- Holds a satellite antenna above the body of a drone, over the root of an arm.
- Datum: body centre in the arm plane; x runs out along the arm, z up.
- Antenna: a flat puck of 56 mm diameter, 45 g, centred at x = 249 with its underside at z = 100. Its 2 mm lead goes down into the body through a 10 mm hole at x = 236.
- Body surface beneath: half-ellipses across the arm, half width by height 72 × 40 at x = 225, 51 × 37 at 243, 37 × 33 at 260 and 31.5 × 31.5 at 278. They merge into a round shoulder, an arc of 70 mm radius from radius 250 at z = 0 to 215 at z = 46.
- Room: the lid's edge is at x = 210, a hand-turned collar beyond x = 278.
- Rain, sun, -20 to 40 °C; knocks of about 50 N at the top.
- 120 a year.

The foot has to match a surface curved in two directions, which is awkward to machine and costly to tool for 120 pieces. Printing in PA12 powder gives that saddle directly. It stands 0.1 mm off the skin to leave room for glue.

The mast is a hollow tube, so the lead drops inside it and comes out over the body's hole, 13 mm off the axis and well within the 47 mm bore. The outside is 54 mm at the foot and narrows to 50 mm between z = 40 and 55. That leaves 3.5 mm of wall at the glued edge and 1.5 mm above.

A 50 N knock at the top bends the thin part with 50 × 45 = 2,250 N·mm, under 1 MPa, so load does not set the wall. The top is a 2 mm plate for bonding the antenna, with a 20 mm hole for the lead. The foot spans x = 222 to 276, clear of lid and collar.

The model, in build123d:

```python
"""Mast, drawn about its own axis: x = 0 here is x = 249 from the body centre. z is from the arm plane."""

import math
from functools import cache
from build123d import *

ARMS = 6
FORM_R = 4
BODY_R = 250
BELLY, BELLY_R, BILGE_R = 80, 170, 85
DECK, DECK_R, SHOULDER_R = 46, 215, 70
LIP, LIP_R, HATCH_D = 6, 181, 340  # rain lip round the hatch
STUB_END, STUB_D = 278, 63
STUB_ROWS = [(205, 86, 41, 20), (225, 72, 40, 45), (243, 51, 37, 47), (260, 37, 33, 30),  # radius, half width, half height, flare in degrees
             (STUB_END, STUB_D / 2, STUB_D / 2, 0), (292, STUB_D / 2, STUB_D / 2, 0)]
MAST_R = 249
MAST_D = 50
MAST_TOP = 100
CUT = Mode.SUBTRACT


def turned(profile):
    """A body of revolution about Z, from (diameter, z) corners."""
    with BuildPart() as part:
        with BuildSketch(Plane.XZ):
            with BuildLine():
                Polyline([(d / 2, z) for d, z in profile], close=True)
            make_face()
        revolve(axis=Axis.Z)
    return part.part


def shoulder():
    with BuildLine() as line:
        RadiusArc((BODY_R, 0), (DECK_R, DECK), -SHOULDER_R)
    return line.edge()


@cache
def hull(inset, end, end_draft=0):
    """The body with its six stubs, inset under the outer skin; the stubs stop at radius end."""
    with BuildPart() as stub:
        for x, half_w, half_h, flare in STUB_ROWS:
            with BuildSketch(Plane.YZ.offset(x)):
                Ellipse(half_w - inset / math.cos(math.radians(flare)), half_h - inset)
        loft()
        split(bisect_by=Plane.YZ.offset(end).rotated((0, -end_draft, 0)), keep=Keep.BOTTOM)
    with BuildPart() as part:
        with BuildSketch(Plane.YZ):
            with BuildLine():
                Line((0, -BELLY), (BELLY_R, -BELLY))
                RadiusArc((BELLY_R, -BELLY), (BODY_R, 0), -BILGE_R)
                add(shoulder())
                Polyline((DECK_R, DECK), (LIP_R, DECK), (LIP_R - LIP, DECK + LIP), (0, DECK + LIP))
                mirror(about=Plane.YZ)
            make_face()
            fillet([v for v in vertices() if v.Y > DECK / 2 and abs(v.X) > HATCH_D / 2], FORM_R)
            if inset:
                offset(amount=-inset, kind=Kind.INTERSECTION)
            split(bisect_by=Plane.YZ)
        revolve(axis=Axis.Z)
        with PolarLocations(0, ARMS):
            add(stub.part)
    return part.part


with BuildPart() as part:
    add(turned([(MAST_D + 4, 10), (MAST_D + 4, 40), (MAST_D, 55), (MAST_D, MAST_TOP), (20, MAST_TOP), (20, MAST_TOP - 2),
                (MAST_D - 3, MAST_TOP - 2), (MAST_D - 3, 10)]))
    with Locations((-MAST_R, 0, 0.1)):
        add(hull(0, STUB_END), mode=CUT)

result = part.part
```
